One end of a measuring bridge floats on two air bearings over a lapped granite rail. Design that bearing.
- Load: 22 kN each, steady, at up to 250 mm/s. Air at 0.55 MPa, and a film of about 10 µm.
- Free band on the rail: 305 wide, between a scale tape and the edge chamfer.
- From the rail to the structure above there is 100, which also has to hold the 4 thick head of a steel ball seat. That seat pushes at the centre, and its 24.95 stem reaches 9.5 into the bearing.
- Air comes in from the side through an M18 x 1.5 fitting with a sealing ring, and leaves by a bought press-in jet, 3 diameter and 3 long, with a 0.8 orifice.
- The film must not hammer.
- Eight a year.

The free band allows a 300 disc, and the load needs it: 22,000 / 70,700 = 0.31 MPa, a little over half the supply. A 250 disc would need 0.45 MPa and leave the film little in reserve.

Pushed at its centre, the disc bows and would touch there first, so I make it 90 thick, which with the seat's head fits under 100. I expect it to ground at about 31 kN, to be tested. It is turned from 6061, its face is ground, and it is anodised.

A gallery from the rim, 16 above the face, feeds the central jet. A cross and a 240 ring of grooves, 1.2 wide, spread the air. They are only 0.08 deep, because a larger volume of trapped air makes a film hammer. A flat on the rim, 1 deep, gives the fitting's ring a surface to seal on. The back has a 25 hole, 10 deep, for the ball seat.

The part in build123d (millimetres):

```python
"""Far lift pad."""

from build123d import *

LEAD_IN = 0.5
PADS = {
    "Far lift pad": (300, 90, 18, 1.5, 20, 0.08),  # carries 22 kN, and grounds at 31
    "Fixed lift pad": (240, 85, 18, 1.5, 20, 0.06),  # 10 to 14.6 kN, and 21
    "Lift pad": (240, 60, 18, 1.5, 20, 0.06),  # 11.6 kN, and 18
    "Fixed guide pad": (180, 50, 10, 1, 20, 0.04),  # 3.9 kN, and 10.8
    "Guide pad": (150, 30, 10, 1, 20, 0.04),  # 3.9 kN, and 7
    "Beam pad": (80, 22, 5, 0.8, 12, 0.03),  # 1.1 to 1.6 kN, and 2.2
    "Ram pad": (56, 18, 5, 0.8, 8, 0.02),  # 0.5 kN, and 1
}
JET_D = 3
JET_L = 3
JET_BORE = 2.8
GROOVE_W = 1.191
GROOVE_RING = 0.8
BALL_SEATS = {20: (25, 10, 36, 4), 12: (12, 7, 18, 3), 8: (8, 5.5, 12, 3)}  # guide hole and its depth, head and its thickness
PORT_Z = {18: 16, 10: 10, 5: 7}
PORT_FLAT, PORT_FLAT_H = 1, {18: 30, 10: 19, 5: 12.5}  # the fitting's ring seals on this flat, as in ISO 9974


def poly(*points):
    with BuildSketch() as sketch:
        turn = sum(a[0] * b[1] - a[1] * b[0] for a, b in zip(points, points[1:] + points[:1]))
        Polygon(*(points if turn > 0 else points[::-1]), align=None)
    return sketch.sketch


def rect(x0, y0, x1, y1):
    return poly((x0, y0), (x1, y0), (x1, y1), (x0, y1))


def level(z):
    return Plane.XY.offset(z)


def facing(way, *origin):
    return Plane(origin, z_dir=way)


def drill(diameter, spots=((0, 0),), plane=Plane.XY, depth=None):
    """Holes into the face that the plane lies on; right through if no depth is given."""
    with Locations(*[plane.location * Pos(*spot) for spot in spots]):
        if depth:
            Cylinder(diameter / 2, depth, align=(Align.CENTER, Align.CENTER, Align.MAX), mode=Mode.SUBTRACT)
        else:
            Hole(diameter / 2)


def bore(diameter, plane, depth, spot=(0, 0)):
    """A seat with a lead-in chamfer."""
    drill(diameter, [spot], plane, depth)
    with Locations(plane.location * Pos(*spot)):
        Cone(diameter / 2, diameter / 2 + LEAD_IN, LEAD_IN, align=(Align.CENTER, Align.CENTER, Align.MAX), mode=Mode.SUBTRACT)


def boss(diameter, height, spots=((0, 0),), plane=Plane.XY):
    with Locations(*[plane.location * Pos(*spot) for spot in spots]):
        Cylinder(diameter / 2, height, align=(Align.CENTER, Align.CENTER, Align.MIN))


PX = (1, 0, 0)
NX = (-1, 0, 0)
DOWN = (0, 0, -1)
UNDERSIDE = Plane((0, 0, 0), x_dir=NX, z_dir=DOWN)
name = "Far lift pad"

diameter, height, port, pitch, screw, groove = PADS[name]
guide, depth, _, _ = BALL_SEATS[screw]
ring, flat = diameter * GROOVE_RING, diameter / 2 - PORT_FLAT
with BuildPart() as pad:
    boss(diameter, height)
    chamfer(pad.edges().filter_by(GeomType.CIRCLE), 0.5)
    with BuildSketch():
        Circle((ring + GROOVE_W) / 2)
        Circle((ring - GROOVE_W) / 2, mode=Mode.SUBTRACT)
        Rectangle(ring, GROOVE_W)
        Rectangle(GROOVE_W, ring)
    extrude(amount=groove, mode=Mode.SUBTRACT)
    bore(guide, level(height), depth)
    extrude(rect(flat, -diameter / 2, diameter, diameter / 2), PORT_FLAT_H[port], mode=Mode.SUBTRACT)
    rim = facing(PX, flat, 0, PORT_Z[port])
    drill(port - pitch, plane=rim, depth=flat + 2)
    with Locations(facing(NX, -2, 0, PORT_Z[port])):
        Cone((port - pitch) / 2, 0, 0.3 * (port - pitch), align=(Align.CENTER, Align.CENTER, Align.MIN), mode=Mode.SUBTRACT)  # the drill's point
    drill(port, plane=rim, depth=port + 1)
    drill(JET_BORE, plane=UNDERSIDE, depth=PORT_Z[port])
    drill(JET_D, plane=UNDERSIDE, depth=JET_L + 0.5)

result = pad.part
```
